Each wheel of a skid-steered vehicle turns on its own bearings, so that the gearmotor gives torque only. This part holds those bearings. Distances run outward from the gearmotor's flange face.

- The gearmotor has a 116 mm flange with eight 6.6 mm holes on a 102 mm circle. An 80 mm snout stands 37 mm out of it.
- M6 cap screws, with 10 mm heads, go in from the wheel's side through this part and the flange, into threads in the chassis's side plate.
- The wheel's shaft carries two 6008 bearings (40 × 68 × 15), at 47 to 62 and 89 to 104 mm.
- A 50 × 68 × 8 seal runs on a collar between 104 and 115 mm. The turning hub's disc begins at 115.
- The tyre's middle is at 129.5 mm and its radius is 230 mm. The ground pushes up with 650 N and sideways with 520 N; allow threefold shocks.
- Room inside the rim: 150 mm diameter.
- Mud and water outside; 100 needed yearly.

All the interfaces are round and share one axis, so the carrier is turned from 6061-T6, drilled and anodised. Both bearing seats and the 80.1 mm bore over the gearmotor's snout stay concentric.

A shoulder 3 mm high stands between the bearings, and each bearing is pressed in from its own end. The seats are bored to 67.976 mm and masked for anodising, since even a 10 µm layer would narrow them by about 0.01 mm. Aluminium outgrows steel by about 0.022 mm on this diameter over 30 K, so a ring of full size stays only just tight in a warm drive. The outer seat runs on to hold the seal and ends at 113 mm, 2 mm short of the hub. At the other end, water would creep through a plain joint with the gearmotor's flange to the inner bearing. So this face is laid with a ring of neutral-cure silicone sealant, on the 7 mm of land between the bore and the screw holes. The M6 screws must be tightened while it is wet, and it is laid afresh whenever the gearmotor has been out.

The flange is 118 × 10 mm. Behind it the body is 89 mm across, which leaves 1.5 mm beside the screw heads. At this thinnest wall, 4.45 mm, the wheel's load makes 650 × 0.12 + 520 × 0.23 = 198 N m, or 8 MPa; threefold shocks make 25.

The part in OpenSCAD (millimetres):

```openscad
// Hub carrier.

$fn = 180;

eps = 0.2;

wheel_bearing = [40, 68, 15];
gearhead_d = 80;
gearhead_y = 217;
motor_flange_t = 10;
motor_pcd = 102;
motor_screws = 8;
inner_bearing_y = 227;
outer_bearing_y = 269;
carrier_end_y = 293;
carrier_d = 89;
carrier_nose_d = 82;
carrier_flange_d = 118;
carrier_flange_t = 10;
chassis_y = 170;
carrier_y = chassis_y + motor_flange_t;
clear_m6 = 6.6;

function unit(v) = v / norm(v);

// The outline with its square outside corners chamfered.
// The points run counterclockwise.
function broken(points, edge = 0.5) =
    let (n = len(points))
    [for (i = [0 : n - 1])
        let (
            b = points[i],
            back = unit(points[(i + n - 1) % n] - b),
            on = unit(points[(i + 1) % n] - b)
        )
        each cross(on, back) > 0.99 ? [b + edge * back, b + edge * on] : [b]
    ];

// z is the distance from the vehicle's middle. The bearing seats are N7.
// The face on the gearmotor's flange is laid with sealant, which is not drawn.
module carrier_profile() {
    seat = wheel_bearing[1] / 2 - 0.012;
    gear = gearhead_d / 2 + 0.05;
    flange_top = carrier_y + carrier_flange_t;
    nose = gearhead_y + 7;
    shoulder = inner_bearing_y + wheel_bearing[2];

    polygon(broken([
        [gear, carrier_y],
        [carrier_flange_d / 2, carrier_y],
        [carrier_flange_d / 2, flange_top],
        [carrier_d / 2, flange_top],
        [carrier_d / 2, nose],
        [carrier_nose_d / 2, nose + 8],
        [carrier_nose_d / 2, carrier_end_y],
        [seat, carrier_end_y],
        [seat, outer_bearing_y],
        [seat - 3, outer_bearing_y],
        [seat - 3, shoulder],
        [seat, shoulder],
        [seat, gearhead_y + 1],
        [gear, gearhead_y + 1]
    ]));
}

// They go in from outside, through carrier and gearmotor: with them out,
// the whole drive draws out of the side plate.
module carrier_holes() {
    for (k = [0 : motor_screws - 1])
        rotate([0, 0, (k + 0.5) * 360 / motor_screws])
            translate([motor_pcd / 2, 0, carrier_y - eps])
                cylinder(d = clear_m6, h = carrier_flange_t + 2 * eps);
}

difference() {
    rotate_extrude() carrier_profile();
    carrier_holes();
}
```
